In a gas-shielded welding torch the gas nozzle must be dead, though everything inside it carries 250 A. This part holds the nozzle and separates the two.

Zero is the end of the torch's neck; plus is toward the wire tip.
- Live gas diffuser: 20 mm across from -10 to 2 mm, then a shoulder, then an M14x1 male thread from 4 to 19 mm. Its gas holes begin at 19.75 mm and must stay open.
- The neck's insulating jacket, 20 mm across, ends at -10 mm. Cover the joint by at least 10 mm.
- Behind -14 mm the neck bends at 80 mm radius.
- Nozzle: 25 mm outside, rear face at 5 mm, M20x1.5 female thread from 8 mm.
- Heat and spatter; replaced by hand.
- 500 a year, before spares.

The part needs threads inside and out in a material that does not conduct and does not melt. Phenolic laminate meets that and can be turned and threaded without a mould.

A 20 mm stub carries the nozzle's M20x1.5 outside and M14x1 inside. The nominal wall between them is 3 mm. The stub stops at 19 mm, 0.75 mm short of the gas holes. An internal step at 2 mm seats on the diffuser's shoulder, and an outer one at 5 mm stops the nozzle. A 14.4 mm relief behind the inner thread clears its end.

The rear skirt reaches back to -22 mm and laps the jacket by 12 mm, so no live metal shows at the joint. It is 25 mm outside, flush with the nozzle, and 20.2 mm inside. From -14 mm backward the bore opens to 21.6 mm, because the neck has bent about 0.4 mm off line by the skirt's end.

The part in build123d (millimetres):

```python
"""Insulator."""

import math
from collections import namedtuple
from build123d import *

X, Y, Z = Vector(1, 0, 0), Vector(0, 1, 0), Vector(0, 0, 1)
CUT = Mode.SUBTRACT
PITCH = {3: 0.5, 4: 0.7, 5: 0.8, 6: 1, 8: 1.25, 10: 1.5, 12: 1.75, 16: 2}
LEAD_IN = 0.5
POINT = 0.3  # a 118 degree drill's point, in diameters
Flat = namedtuple("Flat", "face size stock r bore", defaults=(4, 12, 0))  # a round or rectangular patch faced down to the plane
Seat = namedtuple("Seat", "face d depth core fit lead", defaults=(0, True, True))  # a round pocket; core: what is open already; lead: a fit's edge is chamfered
Spigot = namedtuple("Spigot", "face d height field")  # a round boss left standing on a faced field
Holes = namedtuple("Holes", "face at d depth kind spot pitch drilled", defaults=("drill", None, None, None))
Pocket = namedtuple("Pocket", "face size depth r")  # a rectangular pocket with corners of radius r
Turned = namedtuple("Turned", "outer inner edge", defaults=((), LEAD_IN))  # (diameter, z) from the low end up


def face(out, x=0, y=0, z=0):
    """The plane through (x, y, z) that looks along out."""
    return Plane((x, y, z), x_dir=Y if abs(out.X) > 0.99 else X, z_dir=out)


def polar(r, angle):
    return r * math.cos(math.radians(angle)), r * math.sin(math.radians(angle))


def steps(z, *lands):
    """A stepped profile from z upward: each land is (diameter, z at which it ends)."""
    starts = [z, *(end for _, end in lands)]
    return [p for (d, end), start in zip(lands, starts) for p in ((d, start), (d, end))]


def contour(t):
    """The closed half section (radius, z) of a turned piece, with its square outer edges chamfered."""
    inner = t.inner or [(0, t.outer[0][1]), (0, t.outer[-1][1])]
    loop, out = [Vector(d / 2, z) for d, z in (*t.outer, *inner[::-1])], []
    for a, b, c in zip([loop[-1], *loop], loop, [*loop[1:], loop[0]]):
        u, v = (b - a).normalized(), (c - b).normalized()
        edge = min(t.edge, 0.4 * (b - a).length, 0.4 * (c - b).length)
        out += [b - u * edge, b + v * edge] if b.X > 0 and edge >= 0.2 and u.cross(v).Z > 0.95 else [b]
    return [(round(p.X, 4), round(p.Y, 4)) for p in out]


def outline(plane, points):
    """A sketch through points (u, v) or (u, v, corner radius)."""
    corners = [p[:2] for p in points]
    area = sum(a[0] * b[1] - a[1] * b[0] for a, b in zip(corners, corners[1:] + corners[:1]))
    with BuildSketch(plane) as sketch:
        Polygon(*corners[::1 if area > 0 else -1], align=None)
        for p in points:
            if len(p) > 2:
                fillet(sketch.vertices().sort_by_distance((p[0], p[1], 0))[0], p[2])
    return sketch.sketch


def spin(points, plane=Plane.XY, mode=Mode.ADD):
    """Revolves (radius, height[, corner radius]) about the plane's normal."""
    side = Plane(plane.origin, x_dir=plane.x_dir, z_dir=-plane.y_dir)
    revolve(outline(side, points), Axis(plane.origin, plane.z_dir), mode=mode)


def rod(plane, d, z0, z1, at=((0, 0),), mode=Mode.ADD):
    with BuildSketch(plane.offset(z0)) as sketch:
        with Locations(*at):
            Circle(d / 2)
    extrude(sketch.sketch, z1 - z0, mode=mode)


def pad(plane, w, h, z0, z1, r=0, at=((0, 0),), mode=Mode.ADD):
    with BuildSketch(plane.offset(z0)) as sketch:
        with Locations(*at):
            RectangleRounded(w, h, r) if r else Rectangle(w, h)
    extrude(sketch.sketch, z1 - z0, mode=mode)


def tap_drill(h):
    """Diameter and depth to which a hole is drilled."""
    pitch = h.pitch or PITCH.get(h.d)
    return (round((h.d - pitch) * 20) / 20, h.drilled or h.depth + 2 * pitch) if h.kind == "tap" else (round(h.d - 0.2, 1), h.depth + 1) if h.kind == "ream" else (h.d, h.depth)


def machine(*features):
    """Cuts machined features into the part that is being built."""
    for f in features:
        if isinstance(f, Flat) and isinstance(f.size, tuple):
            pad(f.face, *f.size, 0, f.stock, f.r, mode=CUT)
        elif isinstance(f, Flat):
            rod(f.face, f.size, 0, f.stock, mode=CUT)
        elif isinstance(f, Seat):
            r = f.d / 2
            spin([(0, -f.depth), (r, -f.depth), *([(r, -LEAD_IN), (r + LEAD_IN, 0)] if f.fit and f.lead else [(r, 0)]), (0, 0)], f.face, CUT)
        elif isinstance(f, Pocket):
            pad(f.face, *f.size, -f.depth, 0, f.r, mode=CUT)
        elif isinstance(f, Spigot):
            r = f.d / 2
            spin([(r, 0), (f.field / 2, 0), (f.field / 2, f.height), (r - LEAD_IN, f.height), (r, f.height - LEAD_IN)], f.face, CUT)
        else:
            d, depth = tap_drill(f)
            points = [(0, -depth - POINT * d), (d / 2, -depth), *([(d / 2, -f.depth), (f.d / 2, -f.depth)] if d < f.d else []), (f.d / 2, 0)]
            points += [(f.spot[0] / 2, 0), (f.spot[0] / 2, f.spot[1]), (0, f.spot[1])] if f.spot else [(0, 0)]
            with BuildPart(mode=Mode.PRIVATE) as hole:
                spin(points)
            add([f.face.location * Pos(*p) * hole.part for p in f.at], mode=CUT)


BACKLASH = 0.06  # of the module, on each wheel


def tooth_outline(module, teeth, backlash=BACKLASH):
    """The outline of a 20 degree involute wheel, a tooth on +x."""
    pitch_r = module * teeth / 2
    base, tip, root = pitch_r * math.cos(math.radians(20)), pitch_r + module, pitch_r - 1.25 * module
    involute = lambda r: math.degrees(math.tan(a := math.acos(min(base / r, 1))) - a)
    half = lambda r: 90 / teeth - math.degrees(backlash / teeth) + involute(pitch_r) - involute(r)
    foot, edges = max(base, root), []
    for k in range(teeth):
        at = lambda r, side, k=k: Vector(*polar(r, 360 * k / teeth + side * half(r)))
        for side in (-1, 1):
            edges.append(Edge.make_three_point_arc(at(foot, side), at((foot + tip) / 2, side), at(tip, side)))
            if foot > root:
                edges.append(Edge.make_line(at(root, side), at(foot, side)))
        edges += [Edge.make_line(at(tip, -1), at(tip, 1)), Edge.make_line(at(root, 1), at(root, -1, k + 1))]
    return Wire.combine(edges)[0]


def cut_teeth(g):
    gaps = Face(Wire.make_circle(g.module * (g.teeth / 2 + 3)), [tooth_outline(g.module, g.teeth)])
    extrude(Pos(0, 0, g.z0) * gaps, g.z1 - g.z0, dir=Z, mode=CUT)


def round_piece(shape, *features, gear=None, keyway=None, groove=None):
    with BuildPart() as part:
        spin(contour(shape))
        if gear:
            cut_teeth(gear)
        if groove:
            d, z0, z1 = groove
            spin([(d / 2, z0), (d, z0), (d, z1), (d / 2, z1)], mode=CUT)
        if keyway:
            width, floor = keyway
            pad(Plane.XY, floor, width, shape.outer[0][1], shape.outer[-1][1], at=[(floor / 2, 0)], mode=CUT)
        machine(*features)
    return part.part


JACKET_D = 20
INSULATOR = Turned(steps(-22, (25, 5), (20, 19)), [(21.6, -22), *steps(-14, (JACKET_D + 0.2, 2), (14.4, 4.5), (12.5, 19))], 0.3)  # its skirt laps the jacket
INSULATOR_TAP = Holes(face(Z, z=19), [(0, 0)], 14, 19, "tap", pitch=1)

result = round_piece(INSULATOR, INSULATOR_TAP)
```
